A toy remote needs a door over its two AAA cells that opens only with a screwdriver and never sheds its screw.

Take the screw's axis as zero, x toward the remote's tail, heights inward from its back face. The door lies in a recess 1.4 deep. The main part runs from x 1.35 to 59.45 and is 24.3 wide, with corners of 2.65 radius. An ear 8.3 wide, with round corners, runs from x -5.65 to 7.85. At the tail end a window 8.6 wide starts in the recess's floor at x 56.2 and opens under the recess's edge, from height 1.6 to 3.2, as far as x 60.9. The door may slide 1.8 mm toward the tail as it goes in.

The cells come down to height 1.65. The screw is a countersunk 2 x 10 for plastics with a 3.8 mm head and a neck of 1.4 mm behind it; only its last 3.9 mm are threaded. Round it, a pocket 3.8 wide is free behind the door, from x -3.7 to 1.9 and up to height 6.1, so that the door can slide with the loosened screw in it. We need 100,000 a year.

One screw is enough if the far end hooks in. A tongue 8 mm wide goes through the window as the door slides 1.8 mm toward the tail, and then lies behind the recess's edge.

The plate is 1.4 mm thick, flush with the back, and leaves 0.25 mm to the cells. It is 24 mm wide and has 0.15 mm of play at the sides. The ear, 8 mm wide, carries the screw.

The screw's hole is 1.7 mm: wider than the 1.4 mm neck, narrower than the 2 mm thread. The thread is driven through once at assembly and can't fall back out. A countersink takes most of the plate's thickness there, so a collar 3.4 mm across adds 0.6 mm behind it and fits the pocket.

ABS is tough enough for a door that is opened often, and it takes that one forced passage of the thread. The piece is moulded flat, with the parting stepped up under the tongue, so no slide is needed.

The model, in CadQuery:

```python
"""Cell cover. Here x runs toward the remote's nose, and the screw's axis is at x = -13.2; z is the height inward from the back face."""

import cadquery as cq

R_WALL = 1.6
COVER_X0 = -72.5
COVER_X1 = -16.5
COVER_W = 24
COVER_T = 1.4
COVER_SCREW_X = -13.2
TONGUE_W = 8
NECK_HOLE = 1.7
NECK_COLLAR_D = 3.4
NECK_COLLAR_TOP = 2


# the cell cover, with the ear for its screw
ear = (
    cq.Workplane("XY", origin=(COVER_SCREW_X - 2, 0, 0))
    .box(11.4, 8, COVER_T, centered=(True, True, False))
    .edges("|Z").fillet(3)
)
cover = (
    cq.Workplane("XY", origin=((COVER_X0 + COVER_X1) / 2, 0, 0))
    .box(COVER_X1 - COVER_X0, COVER_W, COVER_T, centered=(True, True, False))
    .edges("|Z").fillet(2.5)
    .union(ear)
)

# the tongue
tongue = (
    cq.Workplane("XZ")
    .polyline([
        (COVER_X0 + 1.2, COVER_T), (COVER_X0 + 1.2, R_WALL + 1.35), (COVER_X0 - 1.3, R_WALL + 1.35), (COVER_X0 - 1.3, R_WALL + 0.4),
        (COVER_X0 - 0.8, R_WALL + 0.15), (COVER_X0, R_WALL + 0.15), (COVER_X0, COVER_T),
    ])
    .close()
    .extrude(TONGUE_W / 2, both=True)
)

collar = (
    cq.Workplane("XY", origin=(COVER_SCREW_X, 0, COVER_T))
    .circle(NECK_COLLAR_D / 2)
    .extrude(NECK_COLLAR_TOP - COVER_T, taper=2)
)

hole = NECK_HOLE / 2  # narrower than the screw's thread, which is driven through it once
screw_hole = (
    cq.Workplane("XZ", origin=(COVER_SCREW_X, 0, 0))
    .polyline([(0, -0.1), (2, -0.1), (2, 0.1), (hole, 2.1 - hole), (hole, 3), (0, 3)])
    .close()
    .revolve(360, (0, 0), (0, 1))
)

result = cover.union(tongue).union(collar).cut(screw_hole)
```
